A child opens this door with a fingernail to change the battery of a 54 g flying toy. Measured from the hinge axis, the bay's rim lies 1.5 mm below it, and the bay is 38.6 mm wide at the rear and 46.8 mm at its front face, 36.3 mm ahead. Its walls are 0.9 mm thick. Two lugs, each 4.2 mm wide and centred 8.3 mm either side of the middle, carry a 1.2 mm pin; the bay's rear corners begin 14 mm out. Between the lugs the bay's rear wall stands 2.3 mm ahead of the axis; a gap in its lower edge, 12 mm wide and 1.8 mm high, lets the door reach its hinge. The front wall has a ledge 6.5 mm above the axis in a notch 5.2 mm wide. An 8 g pouch cell, 31.5 × 20 × 6 mm, has its underside 0.9 mm above the axis; a 14 × 16 mm foam pad between door and cell presses it upward. The cell may swell and gets warm. The door must swing well past 180°, and 200,000 are needed a year.

Hinge knuckle, plate and spring latch can be one ABS moulding, which leaves no separate spring to buy or fit.

The plate is 0.9 mm thick. A rim inside the bay stiffens it, 3.5 mm high at the rear and falling to 0.5 mm. Two ribs flank the pad and end 0.8 mm below the cell, which leaves room to swell. Four 20 mm slots let heat out.

The latch is a 1.1 mm tongue outside the front wall, tapering from 22 to 7 mm so that bending spreads along it. Its barb overlaps the ledge by 0.8 mm, 8.1 mm above the root. Releasing it strains a plain strip by 1.5 × 1.1 × 0.8 / 8.1² = 2%; the taper and two slits that free the foot lower that.

A slot through the foot lets mould steel reach under the barb. Only the knuckle's bore needs a slide. It is 1.18 mm, to grip the pin.

The part in CadQuery (millimetres):

```python
"""Battery door, shut. The hinge axis runs along x at y = -18.3, z = 13.5; +y is ahead and +z up."""

import math
import cadquery as cq

PIN_PRESS = 0.02
DRAFT = 1
TAPER = math.tan(math.radians(DRAFT))
BAY_HALF = 19.3
BAY_REAR = -19.8
BAY_Z = 12
BAY_CORNER = 2
BAY_FRONT = 18
BAY_SIDE = ((BAY_HALF, BAY_REAR), (BAY_HALF - 0.2, -4), (23.4, BAY_FRONT))  # widens toward the front
RECESS_HALF = 14
LUG_X, LUG_W, KNUCKLE_W, HINGE_R = 8.3, 4.2, 6.2, 1.5
HINGE_Y, HINGE_Z = BAY_REAR + HINGE_R, BAY_Z + HINGE_R
PIN_D = 1.2
DOOR_T, DOOR_TOP, DOOR_TAIL, DOOR_PLAY = 0.9, BAY_Z - 0.1, -18.7, 0.4
DOOR_REAR = HINGE_Y + 4.6
NECK_TOP = 12.6
RIM_X, RIM_T, RIM_SIDE = 16.9, 0.95, ((-2, 15.4), (10, 12.4))  # y and top of the rim that stiffens the door
DOOR_RIB_X, DOOR_RIB_TOP = 7.9, 13.6  # either side of the pad; they leave the cell room to swell
DOOR_VENT_X, DOOR_VENT_SIZE = (10.4, 14.2), (2.4, 20)
LATCH_W, LATCH_HEAD, LATCH_T, LATCH_FOOT, LATCH_SLIT = 22, 7, 1.1, 2.2, 1.2  # width at root and head
LATCH_Y = BAY_FRONT + 0.4
LATCH_TOP = 22
BARB_W, BARB, BARB_Z = 4, 1.1, 20  # the pad draws the barb onto its ledge


def drafted(x, y, width, length, root, tip, draft=DRAFT):
    """A rib or pocket, width by length at the height root, that narrows toward the height tip."""
    return cq.Workplane("XY", origin=(x, y, root)).rect(width, length).extrude(tip - root, taper=draft)


def bay_outline(z, side):
    """The bay's outline at z; side gives its right edge by three points from rear to front."""
    rear, middle, front = side
    return (
        cq.Workplane("XY", origin=(0, 0, z))
        .moveTo(*rear)
        .threePointArc(middle, front)
        .lineTo(-front[0], front[1])
        .threePointArc((-middle[0], middle[1]), (-rear[0], rear[1]))
        .close()
    )


def barb_shadow():
    """The slot between the latch's two legs, up to the barb."""
    length = LATCH_FOOT + 3
    return drafted(0, LATCH_Y - LATCH_FOOT + length / 2, BARB_W + 0.3, length, DOOR_TOP - DOOR_T, BARB_Z, 0.6)


def door_rim():
    """The rim along the door's rear and sides, which stands inside the bay."""
    (y0, high), (y1, low) = RIM_SIDE
    rim = drafted(0, DOOR_REAR + RIM_T / 2 + 0.1, 2 * RIM_X, RIM_T + 0.1, DOOR_TOP, high, 0.7)
    for s in (1, -1):
        rim = rim.union(drafted(s * RIM_X, (DOOR_REAR + 0.05 + y1) / 2, RIM_T, y1 - DOOR_REAR - 0.05, DOOR_TOP, high, 0.7))
    slope = cq.Workplane("YZ").polyline([(y0, high), (y1, low), (y1, high)]).close().extrude(BAY_HALF, both=True)
    return rim.cut(slope)


def latch():
    """The tapered tongue, which springs together with its foot, with nail lip and barb."""
    lean, underside, back = (LATCH_TOP - DOOR_TOP) * TAPER, DOOR_TOP - DOOR_T, LATCH_Y + LATCH_T
    side = (
        cq.Workplane("YZ")
        .polyline([
            (LATCH_Y - 1.5, underside), (back, underside), (back, DOOR_TOP),
            (back + lean, LATCH_TOP - LATCH_T), (back + 1, LATCH_TOP - LATCH_T), (back + 1, LATCH_TOP),
            (LATCH_Y + lean, LATCH_TOP), (LATCH_Y, DOOR_TOP), (LATCH_Y - 1.5, DOOR_TOP),
        ])
        .close()
        .extrude(LATCH_W, both=True)
        .edges(cq.selectors.NearestToPointSelector((0, LATCH_Y, DOOR_TOP)))
        .fillet(0.3)
    )
    half = [(LATCH_W / 2, underside), (LATCH_W / 2, DOOR_TOP + 1), (LATCH_HEAD / 2, LATCH_TOP - LATCH_T), (LATCH_HEAD / 2, LATCH_TOP)]
    front = (
        cq.Workplane("XZ")
        .polyline(half + [(-x, z) for x, z in half[::-1]])
        .close()
        .extrude(30, both=True)
    )
    barb = (  # barb with its lead-in
        cq.Workplane("YZ")
        .polyline([
            (LATCH_Y - BARB, BARB_Z), (LATCH_Y + 0.5, BARB_Z), (LATCH_Y + 0.5, LATCH_TOP),
            (LATCH_Y + lean, LATCH_TOP), (LATCH_Y - BARB, BARB_Z + 0.5),
        ])
        .close()
        .extrude(BARB_W / 2, both=True)
    )
    return side.intersect(front).union(barb)


underside = DOOR_TOP - DOOR_T
inner, outer = LUG_X - LUG_W / 2 - DOOR_PLAY, LUG_X + LUG_W / 2 + DOOR_PLAY
from_rear = (True, False, False)

door = (
    bay_outline(DOOR_TOP, ((BAY_HALF, DOOR_TAIL), *BAY_SIDE[1:]))
    .extrude(-DOOR_T)
    .edges("|Z")
    .fillet(BAY_CORNER)
    .faces("<Z")
    .edges()
    .fillet(0.5)
)

for x0, x1 in ((inner, outer), (RECESS_HALF - DOOR_PLAY, BAY_HALF + 1)):  # notches pass the lugs and the bay's corners
    door = door.cut(
        cq.Workplane("XY", origin=(0, BAY_REAR, underside))
        .pushPoints([(s * (x0 + x1) / 2, 0) for s in (1, -1)])
        .box(x1 - x0, DOOR_REAR - BAY_REAR, DOOR_T, centered=from_rear)
    )

neck = cq.Workplane("XY", origin=(0, DOOR_TAIL, DOOR_TOP)).box(
    2 * inner, DOOR_REAR + 0.5 - DOOR_TAIL, NECK_TOP - DOOR_TOP, centered=from_rear
)
door = door.union(neck).union(door_rim())

for s in (1, -1):
    door = door.union(
        drafted(s * DOOR_RIB_X, (DOOR_REAR + 0.5 + RIM_SIDE[1][0]) / 2, RIM_T, RIM_SIDE[1][0] - DOOR_REAR - 0.5, DOOR_TOP, DOOR_RIB_TOP)
    )
door = door.union(  # carries the neck on between the ribs
    cq.Workplane("XY", origin=(0, DOOR_REAR + 0.5, DOOR_TOP)).box(
        2 * DOOR_RIB_X, 4.2, NECK_TOP - DOOR_TOP, centered=from_rear
    )
)

knuckle = (
    cq.Workplane("YZ")
    .moveTo(HINGE_Y, HINGE_Z)
    .circle(HINGE_R)
    .extrude(KNUCKLE_W / 2, both=True)
    .union(
        cq.Workplane("YZ")
        .polyline([(HINGE_Y, DOOR_TOP), (DOOR_REAR + 0.5, DOOR_TOP), (DOOR_REAR + 0.5, HINGE_Z), (HINGE_Y, HINGE_Z)])
        .close()
        .extrude(KNUCKLE_W / 2, both=True)
    )
    .cut(
        cq.Workplane("YZ")
        .moveTo(HINGE_Y, HINGE_Z)
        .circle((PIN_D - PIN_PRESS) / 2)
        .extrude(KNUCKLE_W, both=True)
    )
)
door = door.union(knuckle)

vents = (
    cq.Workplane("XY", origin=(0, 0, underside))
    .pushPoints([(s * x, 0) for x in DOOR_VENT_X for s in (1, -1)])
    .slot2D(DOOR_VENT_SIZE[1], DOOR_VENT_SIZE[0], 90)
    .extrude(DOOR_T)
)
slits = (  # free the latch's foot
    cq.Workplane("XY", origin=(0, 0, underside))
    .pushPoints([(s * (LATCH_W + LATCH_SLIT) / 2, LATCH_Y) for s in (1, -1)])
    .slot2D(2 * LATCH_FOOT, LATCH_SLIT, 90)
    .extrude(DOOR_T)
)
door = door.cut(vents).cut(slits)

door = door.union(latch()).cut(barb_shadow())

result = door
```
